Two gears in a small servo turn on fixed axles that stand in an aluminium roof only 1.1 mm thick, with a motor directly beneath, so nothing may come through. Heights count from the top of that roof: the hole in it is 2.5 mm, the gear has a 1.52 mm bore and runs from 0.2 to 3.2 mm, and a 1.54 mm seat in the cover holds the axle's tip between 3.3 and 4.2 mm. At stall the worse-loaded axle takes 65 N at 1.1 mm and 18 N at 2.65 mm, in grease; 10,000 are needed a year.

A plain 1.5 mm pin would have little to hold it upright in 1.1 mm of aluminium. I give it a wider foot, 2.52 mm across and 1.0 long, pressed 0.02 mm tight, and a 3.2 mm collar that stops the press and sets the pin square. The collar is 0.2 mm thick, so its upper face also carries the gear at the right height.

The journal is 1.5 mm and ends at 4.1 mm, 0.1 short of the bottom of the cover's seat. Even without help from the cover, bending where it leaves the collar is (65 × 0.9 + 18 × 2.45) / 0.331 = 310 MPa, which is fine for the case-hardening steel 16MnCr5.

At 10,000 a year, a sliding-head lathe turns journal, collar and foot from bar in one clamping. Cold heading in one blow is out: foot and collar hold 6.6 mm³, or 3.7 mm of 1.5 mm wire, and beyond about 2.25 diameters, 3.4 mm, the wire buckles. Only the journal is case-hardened, which leaves the thin collar tough. Journal, foot and collar faces are ground together.

The part in CadQuery (millimetres):

```python
"""Short pin. Axle of gears 1 and 2, on the underside of its collar. The collar stops the press, sets the pin square and carries the gear."""

import cadquery as cq

BOSS_Z = 21.1
PIN_D = 1.5
SHORT_PIN_TOP_Z = 25.2
PIN_FOOT_D, PIN_FOOT_L, FOOT_PRESS, COLLAR_D, COLLAR_T = 2.5, 1, 0.02, 3.2, 0.2  # seat the short pins in the thin roof of the boss
LEAD_IN = 0.1

result = (
    cq.Workplane("XY")
    .circle((PIN_FOOT_D + FOOT_PRESS) / 2)
    .extrude(-PIN_FOOT_L)
    .union(cq.Workplane("XY").circle(COLLAR_D / 2).extrude(COLLAR_T))
    .union(cq.Workplane("XY").circle(PIN_D / 2).extrude(SHORT_PIN_TOP_Z - BOSS_Z))
    .faces("<Z or >Z")
    .edges()
    .chamfer(LEAD_IN)
)
```
